- Holds a mower's battery under the chassis and closes the opening there. It is taken off from below to change the pack.
- Datum: ground under the rear axle; x to the left, y rearward, z up.
- Pack: 192 × 102 × 76 mm, 2.4 kg, centred at y = 10, underside at z = 56 on 3 mm of padding.
- Seal: a 3 mm cord under the chassis deck at z = 122, to be squeezed to 2.3 mm. It follows a rounded rectangle, 203 × 113 mm along its middle, and lies between two lips.
- Eight screw bosses, for 4.2 × 16 mm thread-forming screws, end at z = 116: x = ±30 and ±82, y = −56 and 76.
- Room: wheel suspension from x = ±105 outward. The cutter guard reaches back to y = −64. Keep 45 mm above the ground.
- Load: the pack at 5 g, about 120 N downward.
- Stones, wet grass, water jets. 20,000 a year.

This is a deep tray whose own rim is the sealing face. PC-ABS takes knocks from stones, and moulding gives rim, walls and ears in one piece, with no side action.

- Outside it is 206 × 116 mm. Walls and floor are 3 mm with 1° of draft. The pack keeps nearly 3 mm of play on each side at the floor.
- The floor's underside is at z = 50 and its inside at z = 53, which leaves the 3 mm for padding.
- The rim ends at z = 119.7. When the ears meet their bosses at z = 116, the cord is squeezed to 2.3 mm, however hard the screws are turned.
- Eight ears stand on the front and rear walls only, as the suspension leaves 2 mm at the sides. Two gussets under each ear carry its load into the wall.

The pack's 120 N makes 15 N for each screw. The squeezed cord pushes harder: at roughly 1 N per mm, its 614 mm add about 600 N, or 75 N for each screw. Each then holds some 90 N, which is still well within what a 4.2 mm screw bears in a plastic boss.

The model, in CadQuery:

```python
"""Battery box."""

import math
import cadquery as cq

WALL = 3  # of the mouldings
DRAFT = 1
SIDES = (1, -1)  # left, right
CLEAR = 4.6


def both(*spots):
    """The spots and their twins on the right side."""
    return [(side * x, *rest) for x, *rest in spots for side in SIDES]


def lean(height, draft=DRAFT):
    return height * math.tan(math.radians(draft))


DECK = 122
BAY_Y = 10
BAY_W = 206
BAY_L = 116
BAY_UNDER = 50
BAY_EARS = 116
BAY_SCREWS = both(*[(x, BAY_Y + way * 66) for x in (30, 82) for way in SIDES])
SEAL_GAP = 2.3
BAY_RIM = DECK - SEAL_GAP


def gusset(x, a, b, start, end, thick=1.6, draft=0.6):
    """A rib that stands on the height start, reaches the height end at a, and runs out toward b."""
    run, grow = b - a, 2 * lean(abs(end - start), draft)
    side = (
        cq.Workplane("YZ", origin=(x, a, 0))
        .polyline([(-1, start), (run, start), (run, start + math.copysign(2, end - start)), (3, end), (-1, end)])
        .close()
        .extrude(thick, both=True)
    )
    return (
        cq.Workplane("XY", origin=(x, (a + b) / 2, start))
        .rect(thick + grow, run + grow)
        .extrude(end - start, taper=draft)
        .intersect(side)
    )


def bay_plan(by=0):
    return cq.Sketch().rect(BAY_W + 2 * by, BAY_L + 2 * by).vertices().fillet(12 + by)


def bay(depth):
    """The battery's box as a solid."""
    plan = cq.Workplane("XY", origin=(0, BAY_Y, BAY_EARS)).placeSketch(bay_plan(-depth))
    lower = plan.extrude(BAY_UNDER + depth - BAY_EARS, taper=DRAFT)
    upper = plan.extrude(BAY_RIM - BAY_EARS, taper=-DRAFT if depth else DRAFT)
    return lower.union(upper)


under = BAY_EARS - WALL
wall = BAY_Y + BAY_L / 2 - 1.5
y = BAY_Y + 66

# A screw ear with its two gussets
ear = (
    cq.Workplane("XY", origin=(0, 0, BAY_EARS))
    .moveTo(-7, wall)
    .lineTo(7, wall)
    .lineTo(7, y + 2)
    .tangentArcPoint((4, y + 5), relative=False)
    .lineTo(-4, y + 5)
    .tangentArcPoint((-7, y + 2), relative=False)
    .close()
    .extrude(-WALL, taper=DRAFT)
)
for side in SIDES:
    ear = ear.union(gusset(side * 5.6, wall, y + 2, under, under - 14))

box = bay(0)
for x, y in BAY_SCREWS:
    turn = 0 if y > BAY_Y else 180
    box = box.union(ear.rotate((0, BAY_Y, 0), (0, BAY_Y, 1), turn).translate((x, 0, 0)))

holes = cq.Workplane("XY", origin=(0, 0, under)).pushPoints(BAY_SCREWS).circle(CLEAR / 2).extrude(WALL)
box = box.cut(bay(WALL)).cut(holes)

result = box
```
